Each driven wheel of an indoor robot base turns on a fixed stub that stands out from an aluminium plate. All distances are from the plate's outer face.

- The plate has a seat 10 mm in diameter and 3.5 mm deep. An M4 × 12 screw comes through its floor, which is 3.5 mm thick. A 2.5 mm pin stands 3.5 mm proud, 7.6 mm below centre.
- Three 608 bearings (bore 8 mm, inner ring 12.5 mm, outer ring bore 13 mm) and their spacers form a stack from 8.5 to 44 mm. Inner rings stand still. An M5 × 10 screw with a 2 mm cap clamps the stack with 2 kN.
- A pulley turns round the first bearing from 5 mm outward.
- The wheel's middle is at 32 mm. It brings 150 N radially, and 50 N sideways at 50 mm radius.
- The clamping screws must not turn the stub.
- Dry rooms; 20 a year.

Bearings with an 8 mm bore fix the journal, so the question is whether 8 mm is enough. At its root the section has a 3.3 mm tapping hole and sees 150 × 23.5 + 50 × 50 = 6,025 N mm. Over 48.8 mm³ that is 123 MPa, and clamping adds 2,000/41.7 = 48 MPa. Stainless 303 yields at about 240 MPa and turns freely.

The stub is turned from bar in steps. A 9.97 × 3 mm spigot centres it. A 19 mm flange spreads the load on the plate; it is 4.5 mm thick and stays 0.5 mm short of the pulley. A 12 mm shoulder ends at 8.5 mm and touches only the first bearing's inner ring. The 7.99 mm journal ends at 43 mm, 1 mm short of the stack, so the end screw clamps the rings and not the stub.

Both ends are tapped 11 mm deep, M4 inside and M5 outside. A 2.6 mm hole in the flange fits over the pin and stops rotation.

CAD program (FreeCAD, mm):

```python
"""Axle."""

import FreeCAD as App
import Part
from FreeCAD import Vector

FRAME_W = 237
MOUNT_T = 8
WHEEL_W = 24
WHEEL_X = 153.5
BEARING_BORE = 8
PLATE_T = 7
PLATE_X = FRAME_W / 2 + MOUNT_T
SPIGOT_D = 10
SPIGOT_L = 3
SPIGOT_PLAY = 0.03
AXLE_FLANGE_D, AXLE_FLANGE_L, STANDOFF_D = 19, 4.5, 12
JOURNAL_D = BEARING_BORE - 0.01  # g6 for the standing inner rings of the 608 bearings
AXLE_SHORT, AXLE_LEAD_IN = 1, 0.4  # the axle ends short of the cap, so the screw clamps the rings
ROOT_R = 0.2
AXLE_PIN_AT = (0, -7.6)
AXLE_PIN_HOLE = 2.6
AXLE_THREAD, AXLE_DRILLED = 11, 14  # both ends
PULLEY_BEARING_X = 142  # a third 608 carries the wheel pulley, under the belt
STANDOFF_L = PULLEY_BEARING_X - PLATE_X - PLATE_T
AXLE_L = WHEEL_X + WHEEL_W - AXLE_SHORT - PLATE_X - PLATE_T
PITCH = {3: 0.5, 4: 0.7, 5: 0.8, 6: 1}


def circles_at(shape, z):
    """The circular edges at height z, smallest first."""
    rims = [e for e in shape.Edges if isinstance(e.Curve, Part.Circle) and abs(e.CenterOfMass.z - z) < 0.1]
    return sorted(rims, key=lambda e: e.Curve.Radius)


spigot = Part.makeCylinder((SPIGOT_D - SPIGOT_PLAY) / 2, SPIGOT_L, Vector(0, 0, -SPIGOT_L))
flange = Part.makeCylinder(AXLE_FLANGE_D / 2, AXLE_FLANGE_L)
standoff = Part.makeCylinder(STANDOFF_D / 2, STANDOFF_L)
journal = Part.makeCylinder(JOURNAL_D / 2, AXLE_L)
part = spigot.multiFuse([flange, standoff, journal]).removeSplitter()

part = part.makeChamfer(AXLE_LEAD_IN, circles_at(part, -SPIGOT_L) + circles_at(part, AXLE_L))
part = part.makeFillet(ROOT_R, [circles_at(part, z)[0] for z in (0, AXLE_FLANGE_L, STANDOFF_L)])

for z, inward, thread in ((AXLE_L, Vector(0, 0, -1), 5), (-SPIGOT_L, Vector(0, 0, 1), 4)):
    end = Vector(0, 0, z)
    part = part.cut(Part.makeCylinder(thread / 2, AXLE_THREAD, end, inward))
    part = part.cut(Part.makeCylinder((thread - PITCH[thread]) / 2, AXLE_DRILLED, end, inward))

part = part.cut(Part.makeCylinder(AXLE_PIN_HOLE / 2, AXLE_FLANGE_L + 2, Vector(*AXLE_PIN_AT, -1)))

result = part
Part.show(result)
```
